The back of a robot's wrist has a window through which fitters check a small drive belt. It needs a lid that also helps to carry a sensor. Datum: wrist pivot (x) and the wrist's underside (z), on the rear face.
- Window: x −27 to 70, z 38 to 78
- M3 threads in the face at x −30.5 and 81, each at z 37 and 84
- The face ends at x −53 and 97 and at z 91; its upper right corner is cut off at 45° by 15 mm
- A sensor bracket shares the screw at (−30.5, 84) and needs a second M3 fixing at (−7, 73), in the lid itself
- The sensor weighs 25 g; its 2.5 mm cable enters at (3, 46)
- Clean indoor air; 200 a year

With so light a sensor, flat sheet will do: 2 mm 5052 aluminium, cut by laser and painted, with no bends. It spans x −36 to 87 and z 32 to 91, so it overlaps the window by at least 6 mm and takes in all four screws. Its upper right corner follows the wrist's cut-off edge, which still leaves about 4 mm of metal beside the nearest hole.

Two millimetres of aluminium would hold only four turns of an M3 thread, so the bracket's own fixing is a clinch nut in a 4.2 mm hole. A 5.5 mm hole takes a rubber grommet, which keeps the cable off the cut edge. The remaining holes are plain 3.4 mm clearance.

The part in CadQuery (millimetres):

```python
"""Belt cover, drawn flat as seen from behind: x is the wrist's x, y is its height z, and the sheet's thickness runs outward from the rear face at z = 0."""

import cadquery as cq

CLEARANCE = {2: 2.4, 3: 3.4, 4: 4.5, 5: 5.5, 6: 6.6, 8: 9}
WRIST_X = (-53, 97)
WRIST_TOP = 91
WRIST_CHAMFER = 15
PLATE_T = 2
BELT_COVER_X, BELT_COVER_Z, BELT_COVER_SCREWS = (-36, 87), 32, [(81, 37), (81, 84), (-30.5, 37), (-30.5, 84)]
SCANNER_AT = (3, 46)
BRACKET_SCREW = (-10, 27)


def shifted(points, by):
    return [(x + by[0], y + by[1]) for x, y in points]


def wrist_outline(x0, x1, z0, z1):
    """The wrist seen from behind, with its chamfered corner."""
    corner = WRIST_X[1] + WRIST_TOP - WRIST_CHAMFER
    points = [(x0, z0), (x1, z0), (x1, corner - x1), (corner - z1, z1), (x0, z1)]
    return cq.Workplane("XY").polyline(points).close()


def make_belt_cover():
    return (
        wrist_outline(*BELT_COVER_X, BELT_COVER_Z, WRIST_TOP)
        .extrude(PLATE_T)
        .faces(">Z")
        .workplane(origin=(0, 0, PLATE_T))
        .pushPoints(BELT_COVER_SCREWS)
        .hole(CLEARANCE[3])
        .pushPoints(shifted([BRACKET_SCREW], SCANNER_AT))
        .hole(4.2)
        .pushPoints([SCANNER_AT])
        .hole(5.5)
    )


result = make_belt_cover()
```
